Between the two cheese pans of a small grill stands a short post. It rests on the cooking shelf and carries the heater and the grill plate. Datum: centre of its foot, z up.

- Below: shelf top at z = 0, with 3.4 mm holes at (±6, ±26) and M3 threads ready underneath. The M3 × 6 screws have heads 5.6 mm across. They can only be reached from above, after the post is in place.
- Above: a 2.5 mm stack of two steel parts sits at z = 18.5, held by M3 × 6 screws at (±6, ±17). Nothing can be held inside the post by then.
- Through it: heater legs, 6.5 mm thick, at (±6, 0).

Pan rims start at |x| = 25; stay inside 20. Depth may reach |y| = 50. Load: 20 N pressed on the plate up to 112 mm to the side. It is close to the heater and in plain view. 150,000 a year.

The difficulty is reaching the lower screws. The post is a box, 26 × 66 × 18.5 mm, folded from 0.8 mm stainless 430 in a progressive die, and its end walls turn in as toes on the shelf. Above each toe hole the top has a 6.5 mm hole, which lets the 5.6 mm screw head and its driver through.

The upper screws sit at y = ±17, clear of those holes. They need threads in the post itself, so collars are drawn 1 mm down from the top and tapped, for 1.8 mm of thread. A 6 mm screw through the 2.5 mm stack reaches past them.

With 20 N at 112 mm, the post tilts about its long edge, and the far toe screws, 19 mm away, hold it with at most 2,240 / (2 × 19) = 59 N each.

Heater legs have 7.2 mm holes. The front wall carries a 3.2 mm round eye and two short slits at its top edge.

CAD program (OpenSCAD, mm):

```openscad
/*
Upper column. The screws of its toes are put in and driven through holes in its top, which the steel stack then all but covers.

The origin is the centre of the top face, 18.5 mm above the brief's datum; z is up.
*/

$fn = 96;
eps = 0.01;

SHELF_Z = 94.5;
COLUMN_Z = 113;
COLUMN_W = 26;
COLUMN_L = 66;
COLUMN_T = 0.8;
COLUMN_R = 1;
UPPER_H = COLUMN_Z - SHELF_Z;
EYE_D = 3.2;
EYE_DROP = 11.5;
SLIT_X = 3.5;
SLIT_W = 1;
SLIT_DROP = 4.5;
SLIT_IN = 3;
LEG_X = 6;
LEG_HOLE_D = 7.2;
TIE_X = 6;
TIE_Y = 26;
SEAT_Y = 17;
TOE_Y = 21.5;
DRIVER_D = 6.5;
COLLAR_H = 1;
M3 = 3;
M3_CLEAR = 3.4;
LEGS = [[-LEG_X, 0], [LEG_X, 0]];
// screws at the shelf, and at the steel stack above
TIES = [for (x = [-TIE_X, TIE_X], y = [-TIE_Y, TIE_Y]) [x, y]];
SEATS = [for (x = [-TIE_X, TIE_X], y = [-SEAT_Y, SEAT_Y]) [x, y]];

// A box about the Z axis, between two heights.
module block(w, l, bottom, top) {
    translate([-w / 2, -l / 2, bottom])
        cube([w, l, top - bottom]);
}

// A block whose four edges along X are rounded.
module round_block(w, l, bottom, top, r) {
    hull()
        for (y = [r - l / 2, l / 2 - r], z = [bottom + r, top - r])
            translate([0, y, z])
                rotate([0, 90, 0])
                    cylinder(r = r, h = w, center = true);
}

// Round pins between two heights.
module pins(d, places, bottom, top) {
    for (p = places)
        translate([p[0], p[1], bottom])
            cylinder(d = d, h = top - bottom);
}

// A box folded down from its top face; each end wall turns in to a toe that is screwed to the shelf below.
module make_column(height) {
    t = COLUMN_T;
    r = COLUMN_R;
    bend = t + r;
    w = COLUMN_W - 2 * bend;
    l = COLUMN_L - 2 * bend;

    module sides() {
        difference() {
            rotate([0, 0, 90])
                round_block(l, COLUMN_W, -height - bend, 0, bend);
            rotate([0, 0, 90])
                round_block(l + 2 * eps, COLUMN_W - 2 * t, -height - 2 * bend, -t, r);
            // open bottom
            block(COLUMN_W + 2 * eps, l + 2 * eps, -height - 2 * bend, -height);
        }
    }

    module ends() {
        intersection() {
            difference() {
                round_block(COLUMN_W, COLUMN_L, -height, 0, bend);
                round_block(COLUMN_W + 2 * eps, COLUMN_L - 2 * t, t - height, -t, r);
                block(COLUMN_W + 2 * eps, 2 * TOE_Y, -height - eps, t - height + eps); // toes
            }
            // only the flat of the end walls reaches the full width
            union() {
                block(w, COLUMN_L + 2 * eps, -height - eps, eps);
                block(COLUMN_W + 2 * eps, COLUMN_L + 2 * eps, bend - height, -bend);
            }
        }
    }

    difference() {
        union() {
            sides();
            ends();
        }
        pins(LEG_HOLE_D, LEGS, -t - eps, eps);
    }
}

module eye() {
    translate([0, -COLUMN_L / 2 - eps, -EYE_DROP])
        rotate([-90, 0, 0])
            cylinder(d = EYE_D, h = SLIT_IN + eps);
}

module slits() {
    reach = SLIT_DROP - SLIT_W / 2;
    for (x = [-SLIT_X, SLIT_X])
        hull()
            for (z = [-reach, reach])
                translate([x, -COLUMN_L / 2 - eps, z])
                    rotate([-90, 0, 0])
                        cylinder(d = SLIT_W, h = SLIT_IN + eps);
}

module column() {
    difference() {
        union() {
            make_column(UPPER_H);
            pins(M3 + COLUMN_T, SEATS, -COLUMN_T - COLLAR_H, -COLUMN_T + eps);
        }
        eye();
        slits();
        pins(DRIVER_D, TIES, -COLUMN_T - eps, eps);
        pins(M3_CLEAR, TIES, -UPPER_H - eps, eps);
        pins(M3, SEATS, -COLUMN_T - COLLAR_H - eps, eps); // tapped
    }
}

column();
```
